- Carries one end of the front lift shaft of a mower's deck, above a flat 5 mm steel wing.
- Datum: the shaft's axis, 102 mm above the wing.
- A plain bush, 18 mm outside and 20 mm long, holds the shaft's pivot.
- The wing has two slots for M8 bolts, 34 and 65 mm behind the axis, which allow 2 mm of sideways setting each way. The wing ends 31 mm ahead of the axis.
- The shaft's end is 0.5 mm from the post's inner face. A guard lies 25.5 mm from the shaft's end and needs an M6 thread, 12 mm behind the axis and 31 mm below it.
- Load: 1.5 kN fore or aft at the axis, if the deck jams and an actuator stalls.
- Outdoors; 800 a year.

Shaft and guard leave 25 mm for the post, so it is cut from 25 mm S235 plate. That thickness holds the whole 20 mm bush and leaves 8 mm of steel on each side of the bolt holes, which are drilled down through the foot.

The side view is an L. The foot runs from 22 mm ahead of the axis to 79 mm behind it, and is 57 mm high. The bolts stand behind the neck, where their heads can be reached from above. Pulled rearward, the post tips about the foot's rear edge: 1.5 kN × 102 mm puts about 3.1 kN on the front bolt, which an M8 takes easily.

The neck is 38 mm wide at the step and sees only 11 MPa there. The laser cuts the outline; the 18 mm hole is reamed for the bush, and the guard's M6 hole is tapped.

CAD program (CadQuery, mm):

```python
"""Front post."""

import cadquery as cq

WING_Z = 305
EAR_SCREW_Z = 376
FRONT_SHAFT = cq.Vector(0, -272, 407)
JOURNAL_D = 16
POST_T = 25
POST_W = 32
POST_FOOT_Z, POST_BOLT_YS = 362, (-238, -207)


foot, step, back = WING_Z - FRONT_SHAFT.z, POST_FOOT_Z - FRONT_SHAFT.z, POST_BOLT_YS[1] + 14 - FRONT_SHAFT.y
post = (
    cq.Workplane("XY", origin=(0, 0, -POST_T / 2))
    .polyline([
        (-22, foot), (back, foot), (back, step), (POST_W / 2 + 6, step),
        (POST_W / 2, POST_W / 2), (-POST_W / 2, POST_W / 2), (-POST_W / 2, step), (-22, step),
    ])
    .close()
    .moveTo(0, 0).circle(JOURNAL_D / 2 + 1)
    .moveTo(12, EAR_SCREW_Z - FRONT_SHAFT.z).circle(3)
    .extrude(POST_T)
)
for x, y, radius in (
    (back, step, 4),
    (POST_W / 2 + 6, step, 2),
    (POST_W / 2, POST_W / 2, 15),
    (-POST_W / 2, POST_W / 2, 15),
    (-POST_W / 2, step, 2),
    (-22, step, 3),
):
    post = post.edges(cq.selectors.NearestToPointSelector((x, y, 0))).fillet(radius)

bores = (
    cq.Workplane("XZ", origin=(0, step, 0))
    .pushPoints([(y - FRONT_SHAFT.y, 0) for y in POST_BOLT_YS])
    .circle(9 / 2)
    .extrude(step - foot)
)

result = post.cut(bores)
```
